In a pool robot, a small gear takes power from a ring gear in the front wheel and turns the brush at 180 rpm. The ring gear has 100 internal teeth of module 1.5 and 20 degrees, their tips shortened to a radius of 74.03 mm to clear a small gear's roots, and its axis lies 66 mm from the brush shaft. Measured outward from the shaft's end face, its teeth reach from -1 to +7 mm, where the wheel's web begins. The track's pull moves that web away, never closer. The shaft is 8 mm across with a flat 3 mm from its axis and an M4 thread in its end; its bearing ends at -12.5 mm. If the brush jams, the teeth see 107 N. The gear runs wet, with some sand and no grease. Yearly need: 40,000.

The centre distance fixes the tooth count: (100 - 12) x 1.5 / 2 = 66 mm, so it has 12 teeth. Acetal runs in water without grease, and moulding gives teeth, hub and bore in one shot.

The teeth are 8 mm wide and end at +6, 1 mm short of the web. They share 7 mm with the ring gear. In a jam, the push at a tooth's tip slants by 34 degrees, so 107 / cos 20 x cos 34 = 94 N act across the tooth, 3.2 mm above a root 1.9 mm thick. With sharp corners at the roots, where acetal cracks first, that would give 6 x 94 x 3.2 / (7 x 1.9 x 1.9) = 71 MPa, above acetal's yield of about 65. So these corners have a radius of 0.6 mm: the worst section then lies 0.3 mm higher and is 2.04 mm thick, and sees 6 x 94 x 2.9 / (7 x 2.04 x 2.04) = 56 MPa. The radii end 7.65 mm from the gear's axis, and the ring gear's tips come no nearer to it than 74.03 - 66 = 8.03 mm. The teeth thin slightly toward the hub, for draft.

The hub reaches in to -12, which leaves 0.5 mm to the bearing. Its D-shaped bore fits closest at the shaft's end and widens toward its mouth. A 2 mm web lies on the end face for the M4 screw to clamp, and an 8.4 mm recess sinks the screw's head below the teeth's outer face.

The model, in FreeCAD:

```python
"""Brush pinion. z runs outward from the hub's inner end; the shaft's end face lies at z = 12.

WHEEL_X, SHAFT_END and PINION_X are measured from the robot's centre plane, WEB_Z from WHEEL_X.
"""

import math
import FreeCAD as App
import Part
from FreeCAD import Vector

UP = Vector(0, 0, 1)
DOWN = Vector(0, 0, -1)
DRAFT = 0.6
WHEEL_X = 158.5
WEB_Z = 15
BRUSH_GAP = 1
MODULE = 1.5
BRUSH_TEETH = 12
FACE_W = 8
BACKLASH = 0.15
ROOT_R = 0.6            # in the corners between the teeth, where a jam bends them most
SHAFT_D, SHAFT_FLAT, SHAFT_END, PINION_X = 8, 3, 166.5, 154.5


def lean(length, draft=DRAFT):
    return abs(length) * math.tan(math.radians(draft))


def polar(r, angle):
    return Vector(r * math.cos(math.radians(angle)), r * math.sin(math.radians(angle)), 0)


def post(at, way, d, length, draft=DRAFT):
    """A drafted boss or core: d across at its free end, growing toward its root."""
    return Part.makeCone(d / 2, d / 2 + lean(length, draft), length, at, way)


def flatted(play, z0, z1):
    """The drafted core for a shaft with one flat, facing +x: it has this play at z1, and widens toward z0."""
    flat = SHAFT_FLAT + play / 2
    outline = [(flat, z1), (flat + lean(z1 - z0), z0), (SHAFT_D, z0), (SHAFT_D, z1), (flat, z1)]
    side = Part.Face(Part.makePolygon([Vector(x, -SHAFT_D, z) for x, z in outline]))
    return post(Vector(0, 0, z1), DOWN, SHAFT_D + play, z1 - z0).cut(side.extrude(Vector(0, 2 * SHAFT_D, 0)))


def gear_outline(teeth, root, tip, thinning):
    """Involute teeth of 20 degrees with rounded roots, the first one on +x."""
    pitch = MODULE * teeth / 2
    base = pitch * math.cos(math.radians(20))

    def involute(r):
        a = math.acos(min(base / r, 1))
        return math.degrees(math.tan(a) - a)

    def half(r):
        return 90 / teeth - math.degrees(thinning / 2 / pitch) + involute(pitch) - involute(r)

    turn = math.radians(45 - (180 / teeth - half(base)) / 2)    # half the angle of a root's radius
    back = ROOT_R * math.tan(turn)      # from a root's corner to either end of its radius
    edges = []
    for middle in (360 * k / teeth for k in range(teeth)):
        start, end = middle - half(base), middle + half(base)
        following = middle + 360 / teeth - half(base)
        right = [polar(r, middle - half(r)) for r in (base, pitch, tip)]
        left = [polar(r, middle + half(r)) for r in (tip, pitch, base)]
        edges.append(Part.LineSegment(polar(root + back, start), right[0]))
        edges.append(Part.Arc(*right))
        edges.append(Part.LineSegment(right[2], left[0]))
        edges.append(Part.Arc(*left))
        edges.append(Part.LineSegment(left[2], polar(root + back, end)))

        a, b = polar(root, end), polar(root, following)
        step = (b - a).normalize()
        sag = ROOT_R * (1 / math.cos(turn) - 1)
        a_mid = a + (polar(1, end) + step).normalize() * sag
        b_mid = b + (polar(1, following) - step).normalize() * sag
        edges.append(Part.Arc(polar(root + back, end), a_mid, a + step * back))
        edges.append(Part.LineSegment(a + step * back, b - step * back))
        edges.append(Part.Arc(b - step * back, b_mid, polar(root + back, following)))
    return Part.Wire([edge.toShape() for edge in edges])


PINION_SEAT = SHAFT_END - PINION_X
BRUSH_PINION_TOP = WHEEL_X + WEB_Z - BRUSH_GAP - PINION_X
teeth = BRUSH_TEETH
recess = 8.4
top = BRUSH_PINION_TOP

pitch = MODULE * teeth / 2
outlines = []
for z in (0, FACE_W):
    outline = gear_outline(teeth, pitch - 1.25 * MODULE - lean(z), pitch + MODULE - lean(z), BACKLASH + 2 * lean(z))
    outlines.append(outline.translated(Vector(0, 0, top - z)))
gear = Part.makeLoft(outlines, True, True)
gear = gear.cut(post(Vector(0, 0, PINION_SEAT + 2), UP, recess, 5))
gear = gear.fuse(post(Vector(0, 0, 0), UP, 12.6, PINION_SEAT + 1)).removeSplitter()
gear = gear.cut(flatted(0.02, 0, PINION_SEAT))
gear = gear.cut(Part.makeCylinder(2.2, 20))
gear = gear.cut(Part.makeCone(4.6, 2.6, 2))

result = gear.removeSplitter()
Part.show(result)
```
